Behind a small hinged door in the 1.5 mm steel side wall of a warehouse robot, this part holds a start button and a network socket out of the way of passers-by, and carries the door's hinge. With the middle of the 96 × 42 mm opening on the wall's outer face as datum, the door swings on an upright 4 mm pin 34 mm to the rear and 9 mm deep, and its lock sits 30 mm to the front with a cam screw that must be reached from inside the robot; the button, 8 mm to the front, and the socket, 12 mm to the rear, have 12 mm threaded bodies, and the socket stands 8 mm proud of its panel. A wheel spring's seat behind comes within 29 mm of the wall's outer face, and 100 are needed a year for dusty indoor use.

The part needs a panel behind the opening, two walls for the hinge pin and something to fix it by. One strip of 1.5 mm sheet with four bends gives all of that: a hat section 120 mm long, with its flanges spot-welded to the inside of the wall.

The side walls stand 42 mm apart, flush with the opening. The panel's face is 26 mm deep and its back 27.5 mm, just clear of the spring seat, and the socket's front then lies 18 mm inside the wall's face. Each flange is about 16 mm wide, room enough for the spot welds.

I leave the ends open. That saves corner seams, and the lock's cam can be passed in there when the door is fitted. The price is that dust can drift in from the body.

The panel has two 12.2 mm holes for button and socket, and a 10 mm hole opposite the lock, through which a key reaches the cam screw. The hinge pin passes 4.2 mm holes in both walls.

The part in CadQuery (millimetres):

```python
"""Service box.

The origin is the middle of the opening on the wall's outer face, with x to the robot's front, y up and z out of the wall.
HATCH_Y, LOCK_Y, HINGE_Y and SERVICE_Y are measured from the robot's middle toward its rear.
"""

import cadquery as cq

SKIN = 1.5  # cover sheet
HATCH_Y = 178
HATCH_H = 42
LOCK_Y = 148
HINGE_Y = 212
HINGE_DEPTH = 9
BOX_L, BOX_DEPTH, BOX_FLANGE = 120, 26, 16  # service box behind the hatch
SERVICE_Y = (170, 190)  # power button and Ethernet socket

HINGE_PIN = (HATCH_Y - HINGE_Y, -HINGE_DEPTH)
LOCK_AT = (HATCH_Y - LOCK_Y, 0)
SERVICE_AT = [(HATCH_Y - y, 0) for y in SERVICE_Y]


def bent_section(y, out, deep, t):
    """Outline of the sheet around its middle line, with sharp bends."""
    h = t / 2
    right = [
        (y - h, deep + h),
        (y - h, out + h),
        (y + BOX_FLANGE, out + h),
        (y + BOX_FLANGE, out - h),
        (y + h, out - h),
        (y + h, deep - h),
    ]
    return right + [(-a, b) for a, b in reversed(right)]


def make_service_box():
    y, out, deep = (HATCH_H + SKIN) / 2, -1.5 * SKIN, -BOX_DEPTH - SKIN / 2

    def at_bend(edge):
        return abs(edge.Center().y) < y + SKIN

    return (
        cq.Workplane("YZ")
        .polyline(bent_section(y, out, deep, SKIN))
        .close()
        .extrude(BOX_L / 2, both=True)
        # bent at an inside radius of one thickness
        .edges("|X and (not (>Z or <Z))")
        .filter(at_bend)
        .fillet(SKIN)
        .edges("|X and (>Z or <Z)")
        .filter(at_bend)
        .fillet(2 * SKIN)
        .copyWorkplane(cq.Workplane("XY", origin=(0, 0, -BOX_DEPTH)))
        .pushPoints(SERVICE_AT)
        .circle(12.2 / 2)
        .cutBlind(-SKIN)
        .copyWorkplane(cq.Workplane("XY", origin=(0, 0, -BOX_DEPTH)))
        .pushPoints([LOCK_AT])
        .circle(10 / 2)  # for the cam screw's key
        .cutBlind(-SKIN)
        .copyWorkplane(cq.Workplane("XZ", origin=(HINGE_PIN[0], HATCH_H, HINGE_PIN[1])))
        .circle(4.2 / 2)
        .cutBlind(2 * HATCH_H)
    )


result = make_service_box()
```
